- Carries a 92 mm fan in front of a fin stack, closes the gap, and lifts off with the fan.
- Datum: the fixing nut's axis, at the upper face of the flat plate on which it rests; y to the rear.
- Fan: rear face at y = -29.5 mm, centre 45.9 mm down, holes 82.5 mm apart for 4 mm rivets.
- Fins: ±45.3 mm wide, front edge at y = -26 mm, reaching 93 mm down.
- Ten pipe tips, 6 mm diameter, rise up to 6.1 mm at x = ±22.5 and y = -17, -6.5, 4, 14.5 and 25 mm.
- Fixing: one M3 nut at x = 0, y = 0, in a well 2 mm deep and 8.5 mm across its floor, with 45° sides.
- Two 8 mm rubber domes need backing at x = ±33 mm, 85.9 mm down, facing the fins.
- Push on top: 100 N rearward.
- Vertical screwdriver paths, 8 mm across, at x = ±40, y = 40 mm.
- 50,000 a year.

Folded from one 1 mm sheet of 5052-H32 and anodised, the shroud is a top with two cheeks and four ears.

The cheeks pass outside the fins with 0.45 mm of play. They sweep down to a foot that overlaps the fins' front by 5 mm, so little air escapes sideways through the 3.5 mm gap behind the fan. The ears turn inwards to form the fan's seat, with 4.3 mm holes. The lower pair is 18 mm wide against 10 mm above, because it also backs the rubber domes. Reliefs beside the ears keep their bends apart from the cheeks' front edges.

Ten 6.6 mm holes drop over the pipe tips, locate the top within 0.3 mm and pass a push on to the pipes. A central dimple, 1.5 mm deep, sinks most of the screw's head and enters the well below. The rear corners are cut back for the screwdrivers.

CAD program (FreeCAD, mm):

```python
"""Shroud. Its four ears are the seat of a 92 mm fan.

The origin is on the screw hole's axis, level with the top's upper face, 1 mm above the brief's datum.
"""

import math

import FreeCAD as App
import Part
from FreeCAD import Vector

PIPES = 5
PIPE_PITCH, LEG_PITCH = 8.5, 10.5  # in the base and in the fins: the pipes fan out to the rear
LEG_X = 22.5
FINS = 46
FIN_PITCH = 2
FIN_Z = 48.4
REAR_Y, BULGE_Y, BULGE_ROOT_X, BULGE_X = 31, 42, 37, 22
SEAT_T = 1
SHROUD_T, SHROUD_R, SHROUD_W, SHROUD_H, SHROUD_FRONT = 1, 1.5, 93.5, 93, -29.5
CHEEK_REAR_H, CHEEK_KNEE, KNEE_R, CHEEK_FOOT_Y = 7.5, (-12.5, -23.2), 13, -21
EAR_R, EAR_CORNER_R, EAR_HOLE = 1, 2, 4.3
RELIEF, RELIEF_DEPTH, CORNER_NOTCH = 1, 2.5, 3  # beside the ears' bends
EAR_SPANS, EAR_WS = [(-12.5, -2.5), (-SHROUD_H, -81)], (10, 18)
TIP_HOLE, DIMPLE_D, DIMPLE_H, DIMPLE_HOLE = 6.6, 7.5, 1.5, 3.4
FAN_HOLES = 82.5
FAN_Z = 95.5
STACK_H = FINS * FIN_PITCH
SEAT_Z = FIN_Z + STACK_H
TIP_Z = SEAT_Z + SEAT_T
SHROUD_Z = TIP_Z + SHROUD_T
PIPE_YS = [(k - (PIPES - 1) / 2) * PIPE_PITCH for k in range(PIPES)]
LEG_YS = [PIPE_YS[0] + k * LEG_PITCH for k in range(PIPES)]
LEGS = [(side * LEG_X, y) for side in (1, -1) for y in LEG_YS]

XZ = App.Rotation(Vector(1, 0, 0), 90)
YZ = App.Rotation(Vector(1, 1, 1), 120)


def rounded(corners):
    """A face from corners (x, y, radius)."""
    points = [Vector(x, y, 0) for x, y, r in corners]
    bends = []
    for i, (x, y, r) in enumerate(corners):
        point = points[i]
        if not r:
            bends.append([point])
            continue
        back = (points[i - 1] - point).normalize()
        ahead = (points[(i + 1) % len(points)] - point).normalize()
        half = back.getAngle(ahead) / 2
        setback = r / math.tan(half)
        middle = point + (back + ahead).normalize() * (r / math.sin(half) - r)
        bends.append([point + back * setback, middle, point + ahead * setback])
    edges = []
    for i, bend in enumerate(bends):
        if len(bend) == 3:
            edges.append(Part.Arc(*bend).toShape())
        edges.append(Part.LineSegment(bend[-1], bends[(i + 1) % len(bends)][0]).toShape())
    return Part.Face(Part.Wire(edges))


def angle_section(corner, leg_x, leg_y, t, r):
    """A sheet bent at a right angle: its outer corner, and its legs' signed outer lengths."""
    x, y = corner
    tx, ty = t * leg_x / abs(leg_x), t * leg_y / abs(leg_y)
    return rounded([(x, y, r + t), (x + leg_x, y, 0), (x + leg_x, y + ty, 0), (x + tx, y + ty, r), (x + tx, y + leg_y, 0), (x, y + leg_y, 0)])


def rear_outline(half_width, corner_r):
    """The rear edge's side at +x: a bulge, cut back at the corner for the screwdriver."""
    return [(half_width, REAR_Y, corner_r), (BULGE_ROOT_X, REAR_Y, 8), (BULGE_X, BULGE_Y, 8)]


def cheek_outline():
    """Corners (y, z) of a cheek's free edge, from the rear to its foot."""
    return [(REAR_Y, -CHEEK_REAR_H, 1), (*CHEEK_KNEE, KNEE_R), (CHEEK_FOOT_Y, -SHROUD_H, 2)]


side, t, r = SHROUD_W / 2, SHROUD_T, SHROUD_R
top_view = rounded(
    [(0, SHROUD_FRONT, 0), (side, SHROUD_FRONT, 0)] + rear_outline(side, 0) + [(0, BULGE_Y, 0)]
).extrude(Vector(0, 0, -SHROUD_H))

side_face = rounded(
    [(SHROUD_FRONT, 0, 0), (BULGE_Y, 0, 0), (BULGE_Y, -t, 0), (REAR_Y, -t, 0)] + cheek_outline() + [(SHROUD_FRONT, -SHROUD_H, 0)]
)
side_face.Placement = App.Placement(Vector(0, 0, 0), YZ)
side_view = side_face.extrude(Vector(side, 0, 0))

section = angle_section((side, 0), -side, -SHROUD_H, t, r)
section.Placement = App.Placement(Vector(0, SHROUD_FRONT, 0), XZ)
shroud = section.extrude(Vector(0, BULGE_Y - SHROUD_FRONT, 0)).common(top_view).common(side_view)

notch_depth = RELIEF_DEPTH - RELIEF / 2
for z in (EAR_SPANS[0][0] - RELIEF / 2, EAR_SPANS[1][1] + RELIEF / 2):
    slot = Part.makeBox(side, notch_depth, RELIEF, Vector(0, SHROUD_FRONT, z - RELIEF / 2))
    slot_end = Part.makeCylinder(RELIEF / 2, side, Vector(0, SHROUD_FRONT + notch_depth, z), Vector(1, 0, 0))
    shroud = shroud.cut(slot.fuse(slot_end))

for low, high in [(EAR_SPANS[0][0], 0), EAR_SPANS[1]]:  # room for the ears that carry the fan
    shroud = shroud.cut(
        Part.makeBox(
            2 * CORNER_NOTCH, 2 * notch_depth, high - low,
            Vector(side - CORNER_NOTCH, SHROUD_FRONT - notch_depth, low),
        )
    )
for (low, high), width in zip(EAR_SPANS, EAR_WS):
    section = angle_section((side, SHROUD_FRONT), -width, RELIEF_DEPTH, t, EAR_R)
    section.translate(Vector(0, 0, low))
    ear = section.extrude(Vector(0, 0, high - low))
    corner_edges = [
        e for e in ear.Edges
        if e.BoundBox.XMax < side - width + 0.01 and e.BoundBox.YLength > t / 2
    ]
    shroud = shroud.fuse(ear.makeFillet(EAR_CORNER_R, corner_edges))

ear_holes = [
    Part.makeCylinder(
        EAR_HOLE / 2, t,
        Vector(FAN_HOLES / 2, SHROUD_FRONT, FAN_Z - SHROUD_Z + k * FAN_HOLES / 2),
        Vector(0, 1, 0),
    )
    for k in (1, -1)
]
shroud = shroud.cut(ear_holes).removeSplitter()
shroud = shroud.fuse(shroud.mirror(Vector(0, 0, 0), Vector(1, 0, 0))).removeSplitter()

tip_holes = [Part.makeCylinder(TIP_HOLE / 2, t, Vector(x, y, -t)) for x, y in LEGS]
dimple = Part.makeCone(DIMPLE_D / 2, DIMPLE_D / 2 + DIMPLE_H, DIMPLE_H, Vector(0, 0, -DIMPLE_H))
dimple_hole = Part.makeCylinder(DIMPLE_HOLE / 2, t + DIMPLE_H, Vector(0, 0, -(t + DIMPLE_H)))
shroud = (
    shroud.cut(tip_holes)
    .fuse(dimple.translated(Vector(0, 0, -t)))
    .cut(dimple)
    .cut(dimple_hole)
    .removeSplitter()
)

result = shroud
Part.show(result)
```
